The deck of a small quadcopter. Origin at its centre, nose toward −y, sizes in mm.
- Below it, four arm roots 28 wide lie on the diagonals, each lifted by 25 N at 196. M3 screws from below must find threads here at 42 and 58 on each diagonal and at the corners of a 30.5 square.
- M3 screws pass through to posts at (±15.25, ±32), (±15.25, −65.5) and (±13.75, 62.5).
- A transmitter has four M2 screws on a 20 square centred at y = 45.5.
- Two camera plates, 2 thick, stand in it at x = ±12, with tabs 12 long centred at y = −49.
- A 9.9 square pilot, turned by 45 degrees, enters at the centre.
- A circuit board passes up to 29 W into it.
- Two loops of 20 webbing, one on each side, carry 22 N each.
- No carbon laminate; 500 a year.

Heat, arms and slings all meet here. Aluminium spreads the board's 29 W, and 2 mm of 6061 sheet can be routed in one piece.

The outline joins a lobe over each arm root to a long body that carries posts, transmitter and camera. On each side a 7 mm brace ties the front lobe to the rear one, with a triangular window inside it. A webbing loop passes through the window and round the brace. With the ends held by the lobes, 22 N × 56 mm / 8 / 4.7 mm³ gives about 33 MPa. The windows' corners have radii of 4 and 8 mm.

Two millimetres is too thin for a good M3 thread, so twelve holes take self-clinching nuts. These holes are 4.25 mm, +0.08/−0: an M3 nut's shank measures up to 4.22 mm, so a 4.2 mm hole would be up to 0.02 mm too small to let it in. The other screws get plain holes.

The camera plates' slots have 0.08 mm of play. A 3 mm cutter can't enter them, so a 1.5 mm cutter makes them, with small dog-bone reliefs at the corners for the square tabs.

The part in CadQuery (millimetres):

```python
"""Main plate."""

import math
import cadquery as cq

PLATE_T = 2
M2_HOLE = 2.2
M3_HOLE = 3.2
PRESS_NUT_HOLE = 4.25  # +0.08/-0, for a shank of up to 4.22
ARM_ANGLES = (45, 135, 225, 315)
ARM_BOLTS = (42, 58)
LOBE_W, LOBE_END, BRACE_X, BRACE_W = 30, 68, 56, 7
WINDOW_APEX_R, WINDOW_CORNER_R, CORNER_R = 8, 4, 3
BODY_HALF, BODY_REAR, REAR_HALF = 22, 68, 17.5
SHOULDER = BODY_HALF + LOBE_W / math.sqrt(2)  # where the lobes leave the body
PILOT_W = 10
PILOT_R = 2
EAR_R = 5.25
DECK_NOTCH = -63.5
STACK = 30.5  # the 30.5 mm square M3 pattern of flight stacks
POST_X, POST_Y, NOSE_POST_Y, REAR_POST_X, REAR_POST_Y = STACK / 2, 32, -65.5, 13.75, 62.5
CAMERA_W = 22
DOG_BONE_D = 1.6
TAB_PLAY = 0.08
LOW_TAB = (-49, 12)
CHEEK_X = (CAMERA_W + PLATE_T) / 2
LEAD_IN = 0.3
VTX_Y = 45.5
VTX_HOLES = 20


def polar(radius, angle):
    return radius * math.cos(math.radians(angle)), radius * math.sin(math.radians(angle))


def both_sides(points):
    """An outline from its half on the +x side."""
    return [*points, *((-x, y) for x, y in reversed(points))]


STACK_POINTS = [(x * STACK / 2, y * STACK / 2) for x in (1, -1) for y in (1, -1)]
BOLT_POINTS = [polar(r, a) for a in ARM_ANGLES for r in ARM_BOLTS]
MIDDLE_POSTS = [(x * POST_X, y * POST_Y) for x in (1, -1) for y in (1, -1)]
NOSE_POSTS = [(x * POST_X, NOSE_POST_Y) for x in (1, -1)]
REAR_POSTS = [(x * REAR_POST_X, REAR_POST_Y) for x in (1, -1)]
VTX_POINTS = [(x * VTX_HOLES / 2, VTX_Y + y * VTX_HOLES / 2) for x in (1, -1) for y in (1, -1)]
LOBE_REACH, LOBE_APEX = LOBE_END * math.sqrt(2), LOBE_W / math.sqrt(2)  # where a lobe's end and its sides cross the axes
LOBE_TIP = [(BRACE_X, LOBE_REACH - BRACE_X), ((LOBE_REACH - LOBE_APEX) / 2, (LOBE_REACH + LOBE_APEX) / 2)]


def blank(notch):
    """The long body with a lobe over each arm root, and two round ears at the nose with the camera's notch between them."""
    ear_in, ear_out, ear_end = POST_X - EAR_R, POST_X + EAR_R, NOSE_POST_Y - EAR_R
    quarter = [*LOBE_TIP, (BODY_HALF, SHOULDER)]
    side = [*((x, -y) for x, y in reversed(quarter)), *quarter, (REAR_HALF, BODY_REAR)]
    return (
        cq.Workplane("XY")
        .moveTo(ear_in, notch)
        .lineTo(ear_in, NOSE_POST_Y)
        .threePointArc((POST_X, ear_end), (ear_out, NOSE_POST_Y))
        .polyline(both_sides(side), includeCurrent=True)
        .lineTo(-ear_out, NOSE_POST_Y)
        .threePointArc((-POST_X, ear_end), (-ear_in, NOSE_POST_Y))
        .lineTo(-ear_in, notch)
        .close()
        .extrude(PLATE_T)
        .edges("|Z")
        .filter(lambda e: e.Center().y > notch + 1)
        .fillet(CORNER_R)
        .edges("|Z")
        .filter(lambda e: abs(e.Center().y - notch) < 0.01)
        .fillet(min(CORNER_R, notch - NOSE_POST_Y - LEAD_IN))
    )


def brace_window():
    """The window between the body and the brace on the +x side."""
    side, inner = LOBE_APEX, BRACE_X - BRACE_W
    return (
        cq.Workplane("XY")
        .polyline([(side, 0), (inner, side - inner), (inner, inner - side)])
        .close()
        .extrude(PLATE_T)
        .edges("|Z and <X")
        .fillet(WINDOW_APEX_R)
        .edges("|Z and >X")
        .fillet(WINDOW_CORNER_R)
    )


def tab_slots(middle, length):
    """Snug dog-bone slots for the tabs of both cheeks."""
    width, height, inset = PLATE_T + TAB_PLAY, length + TAB_PLAY, DOG_BONE_D / 2
    centres = [(CHEEK_X, middle), (-CHEEK_X, middle)]
    corners = [
        (x + i * width / 2, y + j * (height - inset) / 2)
        for x, y in centres for i in (1, -1) for j in (1, -1)
    ]
    return (
        cq.Workplane("XY")
        .pushPoints(centres)
        .rect(width, height)
        .extrude(PLATE_T)
        .pushPoints(corners)
        .circle(DOG_BONE_D / 2)
        .extrude(PLATE_T)
    )


window = brace_window()
pilot = (
    cq.Workplane("XY")
    .rect(PILOT_W, PILOT_W)
    .extrude(PLATE_T)
    .edges("|Z")
    .fillet(PILOT_R)
    .rotate((0, 0, 0), (0, 0, 1), 45)
)

plate = (
    blank(DECK_NOTCH)
    .cut(window)
    .cut(window.mirror("YZ"))
    .cut(tab_slots(*LOW_TAB))
    .cut(pilot)
)

result = (
    plate.faces(">Z")
    .workplane(origin=(0, 0, 0))
    .pushPoints([*MIDDLE_POSTS, *NOSE_POSTS, *REAR_POSTS])
    .hole(M3_HOLE)
    .pushPoints([*BOLT_POINTS, *STACK_POINTS])
    .hole(PRESS_NUT_HOLE)
    .pushPoints(VTX_POINTS)
    .hole(M2_HOLE)
)
```
